A palletizing robot keeps its tool level through two rods, which meet at the elbow on this rocking link. Positions are from the elbow's axis (x forward, y up); levels are from the arm's middle plane outward.

- **Elbow:** the link turns on a 60 mm journal with two sealed ball bearings, 95 mm outside and 18 mm wide. They start at levels 141 and 196. A 37 mm spacer parts their inner rings and a nut clamps them; the journal ends at level 228, under a 120 mm cap with four M4 screws on a 108 mm circle. On the inward side, a nut on the arm reaches level 131.
- **Rear pivot:** x −265, y 141. A 35 mm pin holds a rod whose middle is at level 256; the link's face there is at 228.
- **Front pivot:** x 230, y 193. A 35 mm pin holds a rod at level 133; the link's face there is at 161. Both pins are pressed into the link, 0.035 mm oversize, and the rods turn on them with bearings of their own.

Each rod pulls or pushes with up to 3.2 kN at rest; allow double in stops. The link's weight rides on the arm, so keep it low. Quantity: 800 a year.

The three pivots sit at different levels, which suits a casting: a flat triangle with a boss at each corner. A356 in the T6 state keeps the weight on the arm low, and sand casting suits 800 a year.

The plate is 30 mm thick, from level 165 to 195, and parts at its middle with 1.5° of draft each way. A large window leaves three limbs along the lines between the pivots.

The rods pull in planes 123 mm apart and so try to tip the link. The hub is therefore 96 mm long, with its bearings 55 mm apart between centres. Each bearing is pressed in from its own side against a shoulder. Four M4 threads hold a cap.

The rear boss gives its pin 66 mm of bore and the front one 36 mm. All three pivots are bored in one clamping, because axes that are not parallel would bind the rods.

CAD program (FreeCAD, mm):

```python
"""Triangular link."""

import FreeCAD as App
import Part
from FreeCAD import Vector
from math import asin, atan2, cos, hypot, pi, radians, sin, tan

REAR_LEVER, FRONT_LEVER = (-265, 141), (230, 193)  # levelling pivots, from the arm's own pivots
DRAFT = 1.5
LEAD_IN = 0.8
HOUSING_FIT = 0.03  # N7 bores round all bearings
PITCH = {3: 0.5, 4: 0.7, 5: 0.8, 6: 1, 8: 1.25, 10: 1.5, 12: 1.75, 16: 2, 20: 2.5, 24: 3}
PZ = Vector(0, 0, 1)
NZ = Vector(0, 0, -1)


def polar(r, angle, z=0):
    return Vector(r * cos(radians(angle)), r * sin(radians(angle)), z)


def circle_of(count, pcd, z, start=0):
    return [polar(pcd / 2, start + 360 * k / count, z) for k in range(count)]


LUG_IN, LUG_OUT = 162, 228
BEARING_OUTSIDE, BEARING_WIDTH = 95, 18
EYE_HALF = 25
EYE_GAP = 3
HORN_IN, HORN_OUT = 69, 105
UPPER_ROD_PLANE = HORN_OUT + EYE_GAP + EYE_HALF
LINK_PLANE, LINK_HALF, LINK_HUB_D, LINK_HUB = 180, 15, 124, (136, 232)
LINK_SEAT, LINK_SPACER = 141, 37
LINK_SHOULDER = LINK_SEAT + BEARING_WIDTH  # each bearing is pressed in from its own side, against a shoulder as wide as the spacer
LINK_FRONT = UPPER_ROD_PLANE + EYE_HALF + EYE_GAP
LINK_FRONT_OUT = LINK_FRONT + HORN_OUT - HORN_IN
LINK_OUTLINE = [(0, 14, 44), (*FRONT_LEVER, 30), (*REAR_LEVER, 34)]
LINK_WINDOW = [(0, 76, 42), (150, 162, 10), (-162, 130, 14)]
# kind, points, up, d, depth
LINK_CUTS = {
    "hub seat": ("seat", [Vector(0, 0, LINK_HUB[1])], PZ, BEARING_OUTSIDE - HOUSING_FIT, LINK_HUB[1] - LINK_SHOULDER - LINK_SPACER),
    "cap threads": ("tap", circle_of(4, 108, LINK_HUB[1], 45), PZ, 4, 12),
    "rear bore": ("seat", [Vector(*REAR_LEVER, LUG_OUT)], PZ, 35, LUG_OUT - LUG_IN + 1),
    "front bore": ("seat", [Vector(*FRONT_LEVER, LINK_FRONT_OUT)], PZ, 35, HORN_OUT - HORN_IN + 1),
    "back seat": ("seat", [Vector(0, 0, LINK_HUB[0])], NZ, BEARING_OUTSIDE - HOUSING_FIT, LINK_SHOULDER - LINK_HUB[0]),
    "hub shoulder": ("seat", [Vector(0, 0, LINK_SHOULDER)], NZ, 86, LINK_SPACER + 1),
}


def belt(circles, z=0):
    """The outline that runs anticlockwise round circles (x, y, r)."""
    following = [*circles[1:], circles[0]]
    angles = []  # of the outward normal of each straight
    for (x0, y0, r0), (x1, y1, r1) in zip(circles, following):
        way = atan2(y1 - y0, x1 - x0) + asin((r0 - r1) / hypot(x1 - x0, y1 - y0))
        angles.append(way - pi / 2)
    edges = []
    for k, ((x0, y0, r0), (x1, y1, r1)) in enumerate(zip(circles, following)):
        start, end = angles[k], angles[(k + 1) % len(angles)]
        out = Vector(cos(start), sin(start), 0)
        centre = Vector(x1, y1, z)
        edges.append(Part.LineSegment(Vector(x0, y0, z) + out * r0, centre + out * r1).toShape())
        edges.append(Part.ArcOfCircle(Part.Circle(centre, PZ, r1), start, end).toShape())
    return Part.Wire(edges)


def wedge(low, z0, high, z1):
    return Part.makeLoft([belt(low, z0), belt(high, z1)], True, True)


def slab(circles, z0, z1, edge):
    """Drawn from its outline at z0 to z1 with draft, its far edge rounded."""
    inset = abs(z1 - z0) * tan(radians(DRAFT))
    solid = wedge(circles, z0, [(x, y, r - inset) for x, y, r in circles], z1)
    return solid.makeFillet(edge, [e for e in solid.Edges if abs(e.CenterOfMass.z - z1) < 0.01])


def plate(circles, z0, parting, z1, edge):
    """Drafted both ways from the parting."""
    return slab(circles, parting, z0, edge).fuse(slab(circles, parting, z1, edge)).removeSplitter()


def spun(corners):
    """The section (r, z), revolved about the Z axis."""
    points = [Vector(r, 0, z) for r, z in corners]
    face = Part.Face(Part.makePolygon([*points, points[0]]))
    return face.revolve(Vector(0, 0, 0), PZ, 360)


def barrel(d, z0, parting, z1, at=(0, 0), edge=3):
    """A cast boss, d across at the parting."""
    low, high = (d / 2 - abs(z - parting) * tan(radians(DRAFT)) for z in (z0, z1))
    solid = spun([(0, z0), (low, z0), (d / 2, parting), (high, z1), (0, z1)])
    if edge:
        rims = [
            e for e in solid.Edges
            if isinstance(e.Curve, Part.Circle) and min(abs(e.CenterOfMass.z - z) for z in (z0, z1)) < 0.01
        ]
        solid = solid.makeFillet(edge, rims)
    return solid.translated(Vector(at[0], at[1], 0))


def cutter(kind, d, depth):
    """What one machined feature takes away, with its mouth at the origin."""
    r = d / 2
    if kind == "tap":
        core = round(d - PITCH[d], 1) / 2
        deep = depth + 2 * PITCH[d]  # how deep the drill's full diameter goes
        return spun([(0, -deep - 0.6 * core), (core, -deep), (core, -depth), (r, -depth), (r, 0), (0, 0)])
    return spun([(0, -depth), (r, -depth), (r, -LEAD_IN), (r + LEAD_IN, 0), (0, 0)])


def machined(part, cuts):
    """Takes the seats and holes out of the part."""
    for kind, points, up, d, depth in cuts.values():
        tool = cutter(kind, d, depth)
        for point in points:
            part = part.cut(tool.transformed(App.Placement(point, App.Rotation(PZ, up)).toMatrix()))
    return part.removeSplitter()


def link_body():
    low, high = LINK_PLANE - LINK_HALF, LINK_PLANE + LINK_HALF
    link = plate(LINK_OUTLINE, low, LINK_PLANE, high, 6)
    mouth = [(x, y, r + 5) for x, y, r in LINK_WINDOW]
    for z in (low - 1, high + 1):
        link = link.cut(wedge(LINK_WINDOW, LINK_PLANE, mouth, z))
    for z, s in ((low, -1), (high, 1)):
        link = link.cut(slab([(x, y, r + 13) for x, y, r in LINK_WINDOW], z + s, z - 5 * s, 3))
    link = link.fuse(barrel(LINK_HUB_D, LINK_HUB[0], LINK_PLANE, LINK_HUB[1], edge=0))
    link = link.fuse(barrel(92, LUG_IN, LINK_PLANE, LUG_OUT, REAR_LEVER, 2))
    link = link.fuse(barrel(90, LINK_FRONT, LINK_PLANE, LINK_FRONT_OUT, FRONT_LEVER, 1.5))
    return link.removeSplitter()


result = machined(link_body(), LINK_CUTS)
Part.show(result)
```
